A metal rail holds a row of eight battery cells back on its cooling pads, and something between rail and cells must spread the force over cells of slightly different height and keep the rail electrically apart from them. From the row's centre line, the cells' free shoulder runs from 68 to 80 mm and the rail's underside, its edges rounded to 1 mm, from 69 to 81 mm, 2.5 mm in front of the shoulder; the row is 407 mm long, and the rail's round spacers begin 8 mm beyond each end of it. The rail is an aluminium I-beam, 25 mm high with 6 mm flanges and a 3 mm web, and is bolted down at two points 435 mm apart. The piece should press with about 650 N over its whole length for years, in a closed housing that may reach 70 °C, and 160,000 are needed a year.

A gap of 2.5 mm has to yield a steady 650 N although the cells differ in height. A hard strip would load only the tallest cells, so I use firm silicone foam, 4 mm thick when free. The rail squeezes it by 1.5 mm, or 38%, and a cell that stands 0.1 mm proud changes that squeeze by only a fifteenth. The foam also insulates the rail from the cells.

The strip is as long as the row, 407 mm, so it reaches every cell and the ends stay 8 mm clear of the spacers. It is 10 mm wide and lies in the middle of the rail. At the rail's full 12 mm it would hang 1 mm over the cells' edge. The mean pressure is 650 N / (407 x 10 mm) = 0.16 MPa.

The rail doesn't keep the gap even. If its ends can turn on their bolts, 650 N would bow it by 5 x 650 N x (435 mm)³ / (384 x 69,000 MPa x 14,000 mm⁴) = 0.7 mm. A foam that gives 650 N at an even 1.5 mm squeeze yields with the rail, and the bow settles at about 0.55 mm: the middle cells then get over a third less than the end ones, and the whole strip gives only about 500 N. So the foam's grade must be chosen by the force that it gives under a bolted rail, and may have to be up to half as firm again.

It is cut from adhesive-backed sheet with a steel-rule die, and sticks to the rail until both are bolted down. How much force the foam loses with time and heat must be tested. I choose silicone for the 70 °C, which it bears. EVA foam costs less, but it softens there, takes a lasting set under a 38% squeeze and loses much of its force. The sheet needs a silicone adhesive on the foam's side, as an acrylic one hardly sticks to silicone.

The model, in OpenSCAD:

```openscad
// Keeper pad. It is to press the cells toward their cooling pads with 650 N, and insulates them from the rail.
// Drawn free, about its own middle, which lies 75 mm from the row's centre line; z = 0 is the face toward the cells.
// Firm silicone foam, adhesive-backed; its grade is still to be chosen, by the force that it gives under a bolted rail.

$fn = 96;

CELLS = 8;
CELL_T = 50;
SEPARATOR_T = 1;
CELL_PITCH = CELL_T + SEPARATOR_T;
ROW_L = CELLS * CELL_PITCH - SEPARATOR_T;  // cells are graded so that a row is within 1 of this
KEEPER_PAD_W = 10;
KEEPER_PAD_T = 4;
length = ROW_L;
width = KEEPER_PAD_W;
t = KEEPER_PAD_T;
r = 2;

linear_extrude(t)
    offset(r)
        square([length - 2 * r, width - 2 * r], center = true);
```
